Please design the rear segment of the sensor band round a delivery robot's body. Measure from the robot's centre and from the upper edge of the plastic tub below. In plan the skin follows the tub: a 900 mm end arc, 358 behind centre, and 95 mm corners, 612 wide. The tub's wall is 2.5 thick at that edge, and its inside is routed upright for 19 below it. Side segments meet yours 240 behind centre; a flat rim lies on top at 74, with screws at x = 0 and ±218.3, 15 in from the skin.

It holds two lamps at x = ±144, height 56, each with 2 × 8 light pipes, 6 mm wide and long, at 10.5 pitch on an 86 × 22 plate 3 thick, and a 108 × 24 board on screws 100 apart. A camera with a 14 mm lens sits at x = −72, height 47, its ears 32 apart vertically and 10 behind the skin. Two 16 mm ultrasonic sensors look out of the corners, 60° from straight back, at height 25, with shoulders 5 behind the skin and noses in 5 mm pods glued on outside. A 3 mm cable drops through the top at the right corner, 40° from straight back and 8 in from the skin. Rain and knocks; a separate frame carries the rim's load. 100 a year.

Lamps, camera and corner sensors all face different ways, so a mould would need several slides. At 100 a year I print the segment in PA12 and paint it black.

The skin is 3.5 mm. Below it a 3 mm tongue reaches 18 mm into the tub, with 0.5 mm left for adhesive, so the joint is hidden and has area. On top a 3 mm ledge, 16 wide, carries the rim, with 10 mm bosses, 16 deep, for its screws.

Each device gets a local seat behind the skin. The lamp seats are 6 mm deep, with 6.4 mm holes that leave 4.1 mm between light pipes, and posts hold the board 13 mm in. The camera's block is 10 mm deep, to meet its ears. The corner seats are 5 mm, to meet the sensors' shoulders. A 5 mm hole in the ledge passes the cable.

CAD program (CadQuery, mm):

```python
"""Rear band. x runs to the robot's right, y forward and z up from the ground; the tub's upper edge is at z = 625."""

import math
import cadquery as cq

BODY_W, BODY_L, END_R, SIDE_R, CORNER_R = 612, 716, 900, 4000, 95
BAND_Z = 625
RIM_Z = 699
TUB_WALL = 2.5
BAND_WALL = 3.5
BAND_LEDGE = 16
BAND_TONGUE = 18
BAND_SPLIT = 240
BAND_SEAM, TONGUE_GAP = 1.5, 0.5  # filled with polyurethane
RIM_SCREW_IN, RIM_BOSS_D, RIM_BOSS_L = 15, 10, 16
LAMP_X, LAMP_Z, LED_COLUMNS, LED_ROWS, LED_PITCH, LED_D = 144, 681, 8, 2, 10.5, 6
LENS_SEAT = 6
LAMP_BOARD = (108, 24)
LAMP_SEAT = 13
LAMP_PITCH = 100
SEAT_DEPTH = 10
EAR_PITCH = 32
LENS_D = 14
CAMERA_X = -72
CAMERA_Z = 672
SONAR_D, SONAR_Z, SONAR_AZIMUTH, SONAR_POD = 16, 650, 60, (76, 36, 5)
EDGE = (10, 18)
EDGE_IN = 0.5
EDGE_AZIMUTH = 40
EDGE_HOLE = 5


def facing(origin, way):
    """A place whose z points along way."""
    return cq.Location(cq.Plane(origin, cq.Vector(0, 0, 1).cross(way), way))


END_C, SIDE_C = cq.Vector(0, BODY_L / 2 - END_R, 0), cq.Vector(BODY_W / 2 - SIDE_R, 0, 0)


def corner_centre():
    """The centre from which the corner's arc touches both the end's and the side's."""
    span = SIDE_C - END_C
    along = ((END_R - CORNER_R) ** 2 - (SIDE_R - CORNER_R) ** 2 + span.Length ** 2) / (2 * span.Length)
    across = span.normalized().cross(cq.Vector(0, 0, 1))
    return END_C + span.normalized() * along + across * math.sqrt((END_R - CORNER_R) ** 2 - along ** 2)


CORNER_C = corner_centre()


def plan(grow, z):
    """The body's outline from above, grown all round."""
    a, b = (CORNER_C + (CORNER_C - centre).normalized() * (CORNER_R + grow) for centre in (END_C, SIDE_C))
    mid = CORNER_C + ((a + b) * 0.5 - CORNER_C).normalized() * (CORNER_R + grow)
    end, side = BODY_L / 2 + grow, BODY_W / 2 + grow
    half = [(a.x, a.y), (0, end), (-a.x, a.y), (-mid.x, mid.y), (-b.x, b.y), (-side, 0), (-b.x, -b.y), (-mid.x, -mid.y)]
    points = [cq.Vector(way * x, way * y, z) for way in (1, -1) for x, y in half]
    return cq.Wire.assembleEdges(
        [cq.Edge.makeThreePointArc(points[k], points[k + 1], points[(k + 2) % 16]) for k in range(0, 16, 2)]
    )


def on_end(x, z):
    """A place on the band's rear face, with z outward."""
    way = cq.Vector(x / END_R, -math.sqrt(END_R ** 2 - x ** 2) / END_R, 0)
    return facing(END_C * -1 + way * END_R + cq.Vector(0, 0, z), way)


def on_corner(side, azimuth, z):
    way = cq.Vector(side * math.sin(math.radians(azimuth)), -math.cos(math.radians(azimuth)), 0)
    return facing(cq.Vector(side * CORNER_C.x, -CORNER_C.y, z) + way * CORNER_R, way)


def inward(depth):
    return cq.Location(cq.Vector(0, 0, -depth))


LAMPS = [on_end(side * LAMP_X, LAMP_Z) for side in (-1, 1)]
END_CAMERA = on_end(CAMERA_X, CAMERA_Z) * cq.Location(cq.Vector(0, 0, 0), cq.Vector(0, 0, 1), 90)
REAR_SONARS = [on_corner(side, SONAR_AZIMUTH, SONAR_Z) for side in (-1, 1)]
RIM_BOSSES = [on_end(x, RIM_Z) for x in (-222, 0, 222)]
EDGE_LEAD = (on_corner(1, EDGE_AZIMUTH, RIM_Z) * inward(EDGE_IN + EDGE[0] - EDGE_HOLE / 2)).toTuple()[0]


def band_ring():
    """The band all round, with its tongue into the tub and its ledge for the rim."""
    tongue, inside, tip = TUB_WALL + TONGUE_GAP, TUB_WALL + TONGUE_GAP + 3, BAND_Z - BAND_TONGUE
    wall = cq.Solid.extrudeLinear(plan(0, BAND_Z), [], cq.Vector(0, 0, RIM_Z - BAND_Z))
    skirt = cq.Solid.makeLoft([plan(-tongue - 1, tip), plan(-tongue, tip + 3), plan(-tongue, BAND_Z)], True)
    hollow = cq.Solid.makeLoft(
        [plan(-inside, tip), plan(-inside, BAND_Z + 3), plan(-BAND_WALL, BAND_Z + 6), plan(-BAND_WALL, RIM_Z - 3)], True
    )
    opening = cq.Solid.extrudeLinear(plan(-BAND_LEDGE, RIM_Z), [], cq.Vector(0, 0, -4))
    return cq.Workplane(obj=wall).union(skirt).cut(hollow).cut(opening)


# the rear segment of the ring
band = band_ring().cut(
    cq.Workplane("XY")
    .box(BODY_W + 20, BODY_L, 200, centered=(True, False, False))
    .translate((0, -BAND_SPLIT - BAND_SEAM / 2, BAND_Z - 50))
)

# bosses and screw holes for the rim
boss_root = RIM_BOSS_D / 2 + 1
rim_boss = (
    cq.Workplane("XZ")
    .center(0, -(RIM_SCREW_IN + boss_root) / 2)
    .slot2D(RIM_SCREW_IN - boss_root + RIM_BOSS_D, RIM_BOSS_D, 90)
    .extrude(RIM_BOSS_L)
)
rim_hole = cq.Workplane("XZ").center(0, -RIM_SCREW_IN).circle(1.55).extrude(13)
for place in RIM_BOSSES:
    band = band.union(rim_boss.val().moved(place)).cut(rim_hole.val().moved(place))
band = band.cut(cq.Workplane("XY", origin=EDGE_LEAD).circle(EDGE_HOLE / 2).extrude(-4))

# two lamp seats
lamp_seat = (
    cq.Workplane("XY", origin=(0, 0, -3))
    .rect(*LAMP_BOARD)
    .extrude(-(LENS_SEAT - 3))
    .rarray(LAMP_PITCH, 1, 2, 1)
    .circle(4)
    .extrude(-(LAMP_SEAT - 3))
)
lamp_screws = cq.Workplane("XY", origin=(0, 0, -4)).rarray(LAMP_PITCH, 1, 2, 1).circle(1.15).extrude(-LAMP_SEAT)
led_holes = (
    cq.Workplane("XY", origin=(0, 0, -3))
    .rarray(LED_PITCH, LED_PITCH, LED_COLUMNS, LED_ROWS)
    .circle(LED_D / 2 + 0.2)
    .extrude(5, both=True)
)
for place in LAMPS:
    band = (
        band.union(lamp_seat.val().moved(place))
        .cut(lamp_screws.val().moved(place))
        .cut(led_holes.val().moved(place))
    )

# a camera seat
camera_seat = cq.Workplane("XY", origin=(0, 0, -2)).rect(EAR_PITCH + 8, 22).extrude(-(SEAT_DEPTH - 2))
camera_lens = cq.Workplane("XY", origin=(0, 0, -2)).circle(LENS_D / 2 + 0.2).extrude(SEAT_DEPTH, both=True)
camera_screws = cq.Workplane("XY", origin=(0, 0, -2)).rarray(EAR_PITCH, 1, 2, 1).circle(1.15).extrude(-SEAT_DEPTH)
band = (
    band.union(camera_seat.val().moved(END_CAMERA))
    .cut(camera_lens.val().moved(END_CAMERA))
    .cut(camera_screws.val().moved(END_CAMERA))
)

# two sonar seats
sonar_seat = cq.Workplane("XY", origin=(0, 0, -2)).circle(12).extrude(-(SEAT_DEPTH - SONAR_POD[2] - 2))
sonar_hole = cq.Workplane("XY", origin=(0, 0, -2)).circle(SONAR_D / 2 + 0.1).extrude(SEAT_DEPTH, both=True)
for place in REAR_SONARS:
    band = band.union(sonar_seat.val().moved(place)).cut(sonar_hole.val().moved(place))

result = band
```
